Propeller for a ducted filming drone, mounted under its motor. It turns clockwise seen from above and pushes air down.
- Diameter 63.5 mm in a 67 mm duct.
- Seat: the motor's flat lower face. From it a 1.46 mm shaft nose points 3.7 mm down. The face has M2 threads 2.5 mm deep on a 5 mm spacing, and at right angles to them two 1.4 mm holes, also 5 mm apart.
- Thrust 2.5 N at about 40,000 rpm with at most 0.023 N m; bursts to 50,000 rpm.
- It will strike things: it should bend rather than shatter.
- The moulding shop can't fill long sections under 1 mm.
- 20,000 a year.

PC is tough enough to survive strikes and moulds in one shot. Three blades with a pitch of about 64 mm fill the disc, with a chord of 13 mm at most and square tips for area near the duct.

The moulding limit sets the section. The blades are 1.2 mm thick at the tip and stay full over the middle three fifths of the chord, with only the edges tapered. That costs some efficiency against a thinner blade.

At 50,000 rpm a 0.45 g blade pulls about 200 N, so it thickens toward the hub and is blended in with a 0.5 mm radius. On about 15 mm² of root the direct stress is 13 MPa; bending adds to it, so it needs a spin test.

The hub is 9.2 mm across and 4.6 mm high, with a 1.5 mm bore drilled where the sprue stood. Two screws carry the torque, and two 1.2 mm pegs find the holes in the motor's face.

CAD program (build123d, mm):

```python
"""Propeller clockwise."""

import functools
import math
from build123d import *

M2 = 2
PROP_BORE = 1.5
PROP_HUB_D, PROP_HUB_H, PROP_SCREWS, PROP_POST_D, PROP_POST_H, BLADES = 9.2, 4.6, 5, 1.2, 1.2, 3
BLADE_ROWS = [(2.5, 3, -3.6, 8, 3), (7, 4, -4.6, 20, 1.9), (11.5, 5.2, -6.2, 27, 1.4), (17, 5.4, -6.1, 29, 1.25), (24, 5, -5.3, 23, 1.2), (32, 4.05, -4.05, 18, 1.2)]
BLADE_Z, BLADE_CAMBER, TRAILING_EDGE = -2.4, 0.025, 0.3
ROOT_R = 0.5                                                               # each blade thickens toward the hub and is blended into it
EDGE_SHARE = 0.2                                                           # of the chord, for the nose and for the tail; between them the blade stays full, so that it fills
TIP_X, TIP_W, TIP_R = 31.65, 9.6, 2.5


def flipped(points, sx=1, sy=1):
    return [(sx * p[0], sy * p[1], *p[2:]) for p in points]


def grown(points, grow):
    """The corners of an outline after its sides have moved outward by grow."""
    n = len(points)
    turn = math.copysign(1, sum(points[i - 1][0] * points[i][1] - points[i][0] * points[i - 1][1] for i in range(n)))
    out = []
    for i, p in enumerate(points):
        here = Vector(p[:2])
        a, b = (here - Vector(points[i - 1][:2])).normalized(), (Vector(points[(i + 1) % n][:2]) - here).normalized()
        corner = here + Vector(a.Y + b.Y, -a.X - b.X) * (turn * grow / (1 + a.dot(b)))
        radius = p[2] + grow * turn * math.copysign(1, a.cross(b).Z) if len(p) > 2 else 0
        out.append((corner.X, corner.Y, max(radius, 0.1)) if len(p) > 2 else (corner.X, corner.Y))
    return out


def outline(points, z=0):
    """A closed wire at height z; a corner with a third number is rounded."""
    stops = []
    for i, p in enumerate(points):
        here = Vector(p[0], p[1], z)
        a, b = ((Vector(q[0], q[1], z) - here).normalized() for q in (points[i - 1], points[(i + 1) % len(points)]))
        half, radius = math.radians(a.get_angle(b)) / 2, p[2] if len(p) > 2 else 0
        run = radius / math.tan(half)
        stops.append((here + a * run, here + (a + b).normalized() * (radius / math.sin(half) - radius) if radius else None, here + b * run))
    edges = []
    for (start, middle, end), (following, _, _) in zip(stops, stops[1:] + stops[:1]):
        edges += [Edge.make_three_point_arc(start, middle, end)] if middle else []
        edges.append(Edge.make_line(end, following))
    return Wire(edges)


def faceted(rows):
    """A solid of flat facets through rows of (z, corners)."""
    rings = [[Vector(p[0], p[1], z) for p in corners] for z, corners in rows]
    patches = [rings[0], rings[-1]]
    for low, high in zip(rings, rings[1:]):
        for i in range(len(low)):
            a, b, c, d = low[i - 1], low[i], high[i], high[i - 1]
            if abs((b - a).cross(c - a).normalized().dot(d - a)) < 1e-7:
                patches.append([a, b, c, d])
            else:
                patches += [[a, b, c], [a, c, d]] if a.X + b.X > 0 else [[a, b, d], [b, c, d]]
    return Solid(Shell([Face(Wire.make_polygon(p)) for p in patches])).fix().clean()


def tapered(points, z0, z1, angle=0.0, grow=0.0, at=None):
    """An outline drawn from z0 to z1. Its sides lean outward by angle on the way up, and are true to size at height at."""
    slope, at = math.tan(math.radians(angle)), z0 if at is None else at
    rows = [(z, grown(points, grow + slope * (z - at))) for z in (z0, z1)]
    if all(len(p) == 2 for p in points):
        return faceted(rows)
    if not angle:
        return Solid.extrude(Face(outline(rows[0][1], z0)), (0, 0, z1 - z0))
    return Solid.make_loft([outline(corners, z) for z, corners in rows], ruled=True)


def post(x, y, radius, z0, z1, angle=0.0, at=None, seam=0):
    """An upright round; its side leans outward by angle on the way up."""
    slope, at = math.tan(math.radians(angle)), z0 if at is None else at
    place = Plane((x, y, z0), x_dir=Vector(1, 0, 0).rotate(Axis.Z, seam), z_dir=(0, 0, 1))
    if not angle:
        return Solid.make_cylinder(radius, z1 - z0, place)
    return Solid.make_cone(radius + slope * (z0 - at), radius + slope * (z1 - at), z1 - z0, place)


def camber_point(row, hand, share):
    """The point of a section's camber line that lies this share of the chord behind the leading edge."""
    x, lead, trail, angle, _ = row
    y = lead + share * (trail - lead)
    return Vector(x, hand * y, BLADE_Z + math.tan(math.radians(angle)) * y + 4 * BLADE_CAMBER * (lead - trail) * share * (1 - share))


def blade_section(row, hand):
    """An aerofoil with an elliptical nose and a parabolic tail: from the trailing edge along the underside, and back over the top."""
    depth = row[4] / math.cos(math.radians(row[3]))
    nose = [(EDGE_SHARE * (1 - math.cos(math.radians(angle))), depth * math.sin(math.radians(angle))) for angle in (20, 45, 70, 90)]
    tail = [(1 - EDGE_SHARE * (1 - run), depth - (depth - TRAILING_EDGE) * run ** 2) for run in (0, 0.35, 0.7, 1)]
    top = [*nose, (0.5, depth), *tail]
    stations = [*reversed(flipped(top, sy=-1)), (0, 0), *top]
    points = [camber_point(row, hand, share) + Vector(0, 0, thickness / 2) for share, thickness in stations]
    spacing = [1 + math.copysign(math.sqrt(share), thickness) for share, thickness in stations]
    return Wire([Edge.make_spline(points, parameters=spacing), Edge.make_line(points[-1], points[0])])


@functools.cache
def make_propeller(hand, bored=True):
    """Hand 1 turns anticlockwise seen from above. T-mount hub: 1.5 bore, two M2 screws 5 apart. The bore is drilled where the sprue stood."""
    plan = [(0, -9), (TIP_X - TIP_R - 0.5, -9), (TIP_X - TIP_R - 0.1, -TIP_W / 2), (TIP_X, -TIP_W / 2, TIP_R)]
    blade = Solid.make_loft([blade_section(row, hand) for row in BLADE_ROWS]) & tapered([*plan, *reversed(flipped(plan, sy=-1))], -9, 3)
    with BuildPart() as propeller:
        add(post(0, 0, PROP_HUB_D / 2, -PROP_HUB_H, 0, seam=60))
        add([blade.rotate(Axis.Z, 360 * k / BLADES) for k in range(BLADES)])
        fillet(propeller.edges(Select.NEW).sort_by(SortBy.LENGTH)[-BLADES:], ROOT_R)
        with PolarLocations(PROP_SCREWS / 2, 2, 90):
            Cylinder(PROP_POST_D / 2, PROP_POST_H, align=(Align.CENTER, Align.CENTER, Align.MIN))
        if bored:
            Hole(PROP_BORE / 2, PROP_HUB_H)
        with PolarLocations(PROP_SCREWS / 2, 2):
            Hole(M2 / 2 + 0.05, PROP_HUB_H)
    return propeller.part


result = make_propeller(-1)
```
